- Holds the fixed end of one arm of a cargo drone between the hull's two decks.
- Datum: the arm's axis, horizontal, at the block's outer face.
- Arm: carbon tube, 50 mm outside (up to 0.2 under), 1.5 mm wall. It passes right through, because cables leave at its inner end.
- Decks: 1.5 mm aluminium sheet, with their inner faces 34 mm above and below the axis. The upper one must lift off for service.
- Load: 625 N upward, 660 mm outboard of the outer face, reversing lightly in gusts. The joint must not work loose.
- Block and decks can be clamped together and drilled in one clamping.
- Every gram flies. 40 a year.

The load's moment about the block's middle is 625 N x 0.705 m = 441 N m. Over 69.5 mm between the decks' mid-planes that is 6.3 kN in each deck. Four M5 screws per face clamp with about 5 kN each and hold only 3 kN by friction, so each face also gets two 6 mm dowels, 82 mm apart. Their holes are reamed through deck and block together, since two round dowels forgive no pitch error. The block's stay at 5.98 mm and hold the dowels by a press fit; the deck's are then opened to 6.02 mm with the deck taken off, so that the reamer follows the holes but spares the block's, and the deck lifts off in service.

I mill it from 7075 bar, 90 x 70 x 68 mm. Only the ends need to grip the tube, so two 15 mm rings stay and a window opens the middle, which saves about 0.36 kg. The front ring carries 625 x 742 / 75 = 6.2 kN, only 8 MPa over 50 x 15 mm. Side walls of 4 mm and full height join the rings. The 50.2 mm bore leaves room for adhesive, and a 5.5 mm cross hole takes a bolt on the tube's neutral axis.

The part in FreeCAD (millimetres):

```python
"""Root block. Two rings round the tube, joined by side walls of the full height."""

import FreeCAD as App
import Part
from FreeCAD import Vector

CLEAR = {3: 3.4, 4: 4.5, 5: 5.5, 6: 6.6, 8: 9}
TUBE_BOND = 0.2
LEAD_IN = 0.5
PRESS = 0.02
ARM_D = 50
ROOT_LENGTH, ROOT_W, ROOT_END, ROOT_BOLT = 90, 70, 15, 82  # root block
ROOT_WINDOW, ROOT_THREAD = 62, 12
ROOT_SCREWS = [(x, y) for x in (-ROOT_END / 2, ROOT_END / 2 - ROOT_LENGTH) for y in (-29, 29)]
ROOT_DOWEL, ROOT_DOWEL_IN, ROOT_DOWEL_Y = (6, 10), 7.5, 17  # two in each deck take the arm's moment in shear
ROOT_DOWELS = [(-ROOT_END / 2, ROOT_DOWEL_Y), (ROOT_END / 2 - ROOT_LENGTH, -ROOT_DOWEL_Y)]
DECK_GAP = 68


def root_window():
    window = Part.makeBox(ROOT_LENGTH - 2 * ROOT_END, ROOT_WINDOW, 2 * DECK_GAP,
                          Vector(ROOT_END - ROOT_LENGTH, -ROOT_WINDOW / 2, -DECK_GAP))
    return window.makeFillet(9, [e for e in window.Edges if e.BoundBox.ZLength > DECK_GAP])


block = Part.makeBox(ROOT_LENGTH, ROOT_W, DECK_GAP, Vector(-ROOT_LENGTH, -ROOT_W / 2, -DECK_GAP / 2))
block = block.cut(Part.makeCylinder((ARM_D + TUBE_BOND) / 2, ROOT_LENGTH + 2,
                                    Vector(-ROOT_LENGTH - 1, 0, 0), Vector(1, 0, 0)))
block = block.makeChamfer(LEAD_IN, [e for e in block.Edges if isinstance(e.Curve, Part.Circle)])
block = block.cut(root_window())

holes = [Part.makeCylinder(CLEAR[5] / 2, ROOT_W + 2, Vector(-ROOT_BOLT, -ROOT_W / 2 - 1, 0), Vector(0, 1, 0))]
for side in (1, -1):  # the lower face is the upper one turned over about X
    for x, y in ROOT_SCREWS:
        holes.append(Part.makeCylinder(5 / 2, ROOT_THREAD,
                                       Vector(x, side * y, side * DECK_GAP / 2), Vector(0, 0, -side)))
    for x, y in ROOT_DOWELS:
        holes.append(Part.makeCylinder((ROOT_DOWEL[0] - PRESS) / 2, ROOT_DOWEL_IN + 0.5,
                                       Vector(x, side * y, side * DECK_GAP / 2), Vector(0, 0, -side)))

result = block.cut(holes)
Part.show(result)
```
